A robot's trunk needs one inner frame, 40 a year, for dry rooms. From the point midway between the hips (x forward, z up): the waist hub's top is at x = 4, z = 62.5, with a 6.3 mm bore and six M2 screws on 12 mm; the battery fills x -25 to -6, y ±18.5, z 65.5 to 133.5; arm drives with axes at x = 6, z = 124 fill x -4 to 16, z 99.5 to 133.5, y ±5.5 to ±28.5, under plates with M2 screws at (x, z) = (24, 133), (-12, 133), (6, 96); neck discs face out at y = ±14.5 on x = 24, z = 142, M2 on 12 mm; boards screw on at x = 20.5 (y ±23.7, z 107.5; y 0, z 120.8) and x = -30.5 (y ±17, z 82 and 110); trunk shells clamp it at x = -5, y ±24, z 82 and 140. The battery's two 2.2 mm leads leave its front at y ±2.5, z 72, for a socket behind the front board (x 15.3 to 20.5, y ±5.2, z 88 to 102); the arm leads pass up between the arm drives; the leads to the pelvis and legs, in two bundles 6.2 mm thick, are tied to the frame at x = -25.6, y ±19.1, z 72. The worst load is 15 N sideways at z = 192.

So many parts must keep their places that one piece is better than a stack of brackets. PA12 powder printing makes it without supports. It stands upright in the machine, so the spigot for the hub comes out round.

The knock bends the waist joint by 15 N x 129.5 mm = 1.94 N m. On six screws that pulls up to 93 N each, or 16 MPa under a countersunk head, so a 3 mm nylon floor should do, though the sunk heads leave only 1.8 mm of it below their tops.

The battery drops into a cradle with 1.65 mm walls, windowed to save mass. The arm drives slide into flared pockets from the sides, and posts beside them take the plates' inserts. Between the pockets a chimney lets the arm leads up, and a slot takes the battery's leads.

Two 2.4 mm lugs grip the neck's discs with 0.1 mm of play a side, using four screws each. Ears 1.7 mm thick lie between the trunk shells.

CAD program (CadQuery, mm):

```python
"""Chest frame."""

from math import cos, radians, sin
import cadquery as cq

WAIST_X = 4
SHOULDER_X = 6
SHOULDER_Z = 124
NECK_X, NECK_Z = 24, 142
PLAY = 0.15
FIT = 0.1
FACE = 14.5
CHEEK_Y = 17
NECK_FOOT = 12.5
SOCKET_Y = 32
SERVO_W = 20
SERVO_T = 23
SERVO_UP, SERVO_DOWN = 9.5, 24.5
HORN_PCD = 12
HORN_HOLE = 2.8
M2_CLEAR = 2.2
INSERT_D = 3
M2_MEDIUM = 2.4  # ISO 273 medium, where a sintered piece's pattern of screws must all go in at once
FLAT_D, FLAT_BORE = 3.5, 4.1  # every screw that enters a servo is countersunk: its cone leaves the link no play to slip in
HORN_GRIP = 2.4
HUB_GRIP = 7.8
PACK_X, PACK_Y, PACK_Z = (-25, -6), 18.5, (65.5, 133.5)  # two 18650 cells side by side
TIE_W = 1.8
TIE_BAR = 1.4
TIE_ROOM = 1.3
LOOM_D = 6.2  # what the waist tie is drawn tight on

HUB_TOP = 20.5  # from a servo's middle to the plate that its hub hangs on
HUB_BORE = 6.3
HORN_BELOW_DRUM = 1.5
WAIST = cq.Plane((WAIST_X, 0, 42))
SHOULDER_CASE = cq.Vector(SHOULDER_X, SOCKET_Y + 1 - HORN_BELOW_DRUM - FACE, SHOULDER_Z)
PLATE_HOLES = [(9, 18), (9, -18), (-28, 0)]
PACK_SLOT = 3.7
CRADLE_Y, CRADLE_TOP, CRADLE_R = 20.3, 120, 10.7  # its rear corners are round, for the leads that pass them
SPINE_X, FRAME_FLOOR = (-5.85, -4.15), (62.5, PACK_Z[0])
POWER_BOARD = cq.Plane((20.5, 0, 106), (0, 1, 0), (1, 0, 0))
POWER_HOLES = [(-23.7, 1.5), (23.7, 1.5), (0, 14.8)]
LOGIC_BOARD = cq.Plane((-30.5, 0, 96), (0, -1, 0), (-1, 0, 0))
LOGIC_HOLES = [(-17, -14), (17, -14), (-17, 14), (17, 14)]
TIE_STAND = TIE_BAR + TIE_ROOM  # a saddle's height, where the wall can't be pierced

WAIST_SCREWS = [(HORN_PCD / 2 * cos(radians(a)), HORN_PCD / 2 * sin(radians(a))) for a in range(0, 360, 60)]
NECK_SCREWS = [at for k, at in enumerate(WAIST_SCREWS) if k % 3]  # four of the six holes
TRUNK_SCREWS = [(y, z) for y in (-24, 24) for z in (82, 140)]


def outline(corners):
    """A sketch square to an axis: corners are (y, z), (x, z) or (x, y), and may have a radius."""
    points = [corner[:2] for corner in corners]
    sketch = cq.Sketch().polygon(points + points[:1])
    for u, v, *radius in corners:
        if radius:
            sketch = sketch.reset().vertices(cq.selectors.NearestToPointSelector((u, v, 0))).fillet(radius[0])
    return sketch.reset()


def slab(axis, corners, start, end):
    """An outline extruded along an axis."""
    plane, origin = {
        "x": ("YZ", (start, 0, 0)),
        "y": ("XZ", (0, end, 0)),
        "z": ("XY", (0, 0, start)),
    }[axis]
    return cq.Workplane(plane, origin=origin).placeSketch(outline(corners)).extrude(end - start)


def block(x, y, z):
    """A box between two x, two y and two z."""
    return cq.Workplane("XY", origin=(x[0], y[0], z[0])).box(x[1] - x[0], y[1] - y[0], z[1] - z[0], centered=False)


def turned(profile):
    """A profile of (radius, z) revolved about z."""
    return cq.Workplane("XZ").polyline(profile).close().revolve(360, (0, 0, 0), (0, 1, 0)).val()


def both_sides(half):
    """An outline of (x, y) for y above 0, closed by its mirror image."""
    return half + [(x, -y, *radius) for x, y, *radius in reversed(half)]


def countersinks(seat, points, grip, reach=4):
    """Clearance holes for flat heads, counterbored from the head's top outward."""
    hole, bore, head = M2_CLEAR / 2, FLAT_BORE / 2, FLAT_D / 2
    tool = turned([(0, -grip - 0.1), (hole, -grip - 0.1), (hole, hole - head), (bore, bore - head), (bore, reach), (0, reach)])
    return seat.pushPoints(points).eachpoint(lambda loc: tool.moved(loc), True)


def insert_holes(plane, points, depth):
    """Holes for M2 heat-set inserts, with a lead-in."""
    tool = turned([(0, -depth), (INSERT_D / 2, -depth), (INSERT_D / 2, -0.3), (INSERT_D / 2 + 0.3, 0), (0, 0)])
    return cq.Workplane(plane).pushPoints(points).eachpoint(lambda loc: tool.moved(loc), True)


def bosses(plane, points, d, length):
    """Posts that end at a plane."""
    return cq.Workplane(plane).pushPoints(points).circle(d / 2).extrude(-length)


def lead_in(mouth, corners, depth):
    """The flared mouth of a pocket with a convex outline, from the mouth's workplane inward."""
    u0, v0 = (sum(corner[k] for corner in corners) / len(corners) for k in (0, 1))
    wider = [(u + 0.5 * (1 if u > u0 else -1), v + 0.5 * (1 if v > v0 else -1), *radius) for u, v, *radius in corners]
    inner = outline(corners).moved(cq.Location(cq.Vector(0, 0, depth)))
    return mouth.placeSketch(outline(wider), inner).loft(ruled=True)


back, front = PACK_X[0] - PLAY, PACK_X[1] + PLAY
case = SHOULDER_CASE
low, high = case.z - SERVO_DOWN - PLAY, case.z + SERVO_UP + PLAY
x0, x1, stop, mouth = SPINE_X[1], case.x + SERVO_W / 2 + PLAY, case.y - SERVO_T / 2 - 2 * FIT, case.y + SERVO_T / 2

floor_plan = both_sides([(15, 10, 3), (SHOULDER_X + 1.5, CRADLE_Y, 3), (PACK_X[0] - 1.8, CRADLE_Y, CRADLE_R)])
frame = slab("z", floor_plan, *FRAME_FLOOR)
# over a horn: the spigot by which a plate finds its hub
hub_pilot = (
    cq.Workplane(WAIST)
    .workplane(offset=HUB_TOP - 2)
    .circle(HUB_BORE / 2 - PLAY)
    .extrude(2)
    .faces("<Z")
    .chamfer(0.3)
)
frame = frame.union(hub_pilot)

# the pack's cradle
bay = both_sides([(front, PACK_Y + PLAY), (back, PACK_Y + PLAY, CRADLE_R - 1.65)])
cradle = both_sides([(SPINE_X[1], CRADLE_Y), (PACK_X[0] - 1.8, CRADLE_Y, CRADLE_R)])
frame = (
    frame.union(slab("z", cradle, FRAME_FLOOR[1], CRADLE_TOP))
    .union(bosses(LOGIC_BOARD, LOGIC_HOLES, 5.6, 11))
    .cut(slab("z", bay, PACK_Z[0], CRADLE_TOP))
    .cut(lead_in(cq.Workplane("XY", origin=(0, 0, CRADLE_TOP)), bay, -0.5))
    .cut(block((back + 7, front - 3), (-30, 30), (79, 114)))
    .cut(block((back - 5, back + 3), (-11, 11), (79, 114)))
    .cut(block((front - 1, 0), (-11, 11), (68, 94)))
)

# the tunnels that cable ties are fed through, under a bar, on saddles at the cradle's round corners
tie_x, tie_y = TIE_W + 1, LOOM_D
for way in (1, -1):
    corner = cq.Plane((PACK_X[0] - 1.8 + CRADLE_R, way * (CRADLE_Y - CRADLE_R), 72), (-1, -way, 0), (-1, way, 0))
    top = CRADLE_R + TIE_STAND
    stand = cq.Workplane(corner).workplane(offset=top - TIE_STAND - 0.8).rect(tie_x + 3.6, tie_y).extrude(TIE_STAND + 0.8)
    bar = cq.Workplane(corner).workplane(offset=top - TIE_BAR).rect(tie_x, tie_y).extrude(TIE_BAR)
    tunnel = (
        cq.Workplane(corner)
        .workplane(offset=top - TIE_STAND)
        .rect(tie_x, tie_y + 2 * TIE_ROOM)
        .extrude(TIE_STAND + 0.5)
        .cut(bar)
    )
    frame = frame.union(stand).cut(tunnel)

rib = [(x0, FRAME_FLOOR[1]), (6, FRAME_FLOOR[1]), (x1, low - 8), (x1, low), (x0, low)]
for y in (-16.5, 16.5):
    frame = frame.union(slab("y", rib, y - 0.9, y + 0.9))
frame = frame.cut(slab("y", [(-1, 76, 2), (5, 76, 2), (12, 90, 2), (12, 95, 2), (-1, 95, 2)], -20, 20))

# the shoulder servos' pockets, and the ears that the shells clamp
frame = frame.union(block((SPINE_X[0], x1 + 1.7), (-mouth, mouth), (low - 1.7, high + 1.7)))
plates = [cq.Plane((case.x, way * mouth, case.z), (0, 0, 1), (0, way, 0)) for way in (1, -1)]
reach, z = PLATE_HOLES[0][1], case.z + PLATE_HOLES[0][0]
rear, fore = case.x - reach, case.x + reach
arm = [(rear, mouth), (rear, mouth - 5.5), (x0, mouth - 10), (x1, mouth - 10), (fore, mouth - 5.5), (fore, mouth)]
for way, plate in zip((1, -1), plates):
    frame = frame.union(bosses(plate, PLATE_HOLES, 6, 5.5))
    frame = frame.union(slab("z", [(x, way * y) for x, y in arm], z - 2.3, high + 1.7))
    for z0, z1 in ((78.5, 85.5), (high, 143.5)):
        ear = [(way * 19, z0), (way * 27.5, z0), (way * 27.5, z1, 3), (way * 19, z1)]
        frame = frame.union(slab("x", ear, *SPINE_X))
pocket = [(x0, low), (x1, low), (x1, high), (x0, high)]
for way, plate in zip((1, -1), plates):
    frame = (
        frame.cut(slab("y", pocket, *sorted((way * stop, way * 30))))
        .cut(lead_in(cq.Workplane("XZ", origin=(0, way * mouth, 0)), pocket, way * 0.5))
        .cut(insert_holes(plate, PLATE_HOLES, 4.7))
    )

# the chimney, which a plug passes, and the slot that the pack's leads slide down
frame = (
    frame.cut(block((x0 + 2, x1 - 3), (-stop, stop), (low - 3, high + 3)))
    .cut(block((x0, x1), (-15, 15), (low - 3, low + 8)))
    .cut(block((front - 1, x0 + 3), (-PACK_SLOT, PACK_SLOT), (90, high + 3)))
    .cut(block((x1 - 3, x1 + 2), (-8, 8), (low - 3, low + 8)))  # room for the pack's socket, behind the power board
)

# the neck's lugs
lug = [
    (x1, 118), (x1 + 3, 125), (NECK_X + 9, NECK_Z - 8, 7), (NECK_X + 9, NECK_Z + 8.5, 8), (NECK_X - 9, NECK_Z + 8.5, 8),
    (NECK_X - 9, high + 1), (x1, high + 1),
]
for way in (1, -1):
    cheek = slab("y", lug, *sorted((way * (FACE + FIT), way * CHEEK_Y)))
    frame = frame.union(cheek.faces("|Y").edges().chamfer(0.4))
neck = cq.Workplane("XZ", origin=(NECK_X, 0, NECK_Z))
frame = frame.cut(neck.circle(NECK_FOOT + 2).extrude(FACE + FIT, both=True))
for way in (1, -1):
    seat = cq.Workplane(cq.Plane((NECK_X, way * (FACE + HORN_GRIP), NECK_Z), (0, 0, -1), (0, way, 0)))
    frame = frame.cut(countersinks(seat, NECK_SCREWS, HORN_GRIP, reach=1))
neck = cq.Workplane("XZ", origin=(NECK_X, 0, NECK_Z))
frame = frame.cut(neck.circle(HORN_HOLE / 2).extrude(CHEEK_Y + 1, both=True))

# posts for the boards
frame = (
    frame.union(bosses(POWER_BOARD, POWER_HOLES, 5.6, 3.5))
    .cut(insert_holes(POWER_BOARD, POWER_HOLES, 4.5))
    .cut(insert_holes(LOGIC_BOARD, LOGIC_HOLES, 4.5))
)

# the waist's screws, with the driver's way
hub_seat = cq.Workplane(WAIST).workplane(offset=FACE + HUB_GRIP)
frame = frame.cut(countersinks(hub_seat, WAIST_SCREWS, HUB_GRIP, reach=80))
frame = frame.cut(cq.Workplane(WAIST).workplane(offset=FACE - 1).circle(HORN_HOLE / 2).extrude(HUB_GRIP + 5))

trunk_holes = (
    cq.Workplane("YZ", origin=(SPINE_X[0], 0, 0))
    .pushPoints(TRUNK_SCREWS)
    .circle(M2_MEDIUM / 2)
    .extrude(SPINE_X[1] - SPINE_X[0] + 0.1, both=True)
)
frame = frame.cut(trunk_holes)

result = frame
```
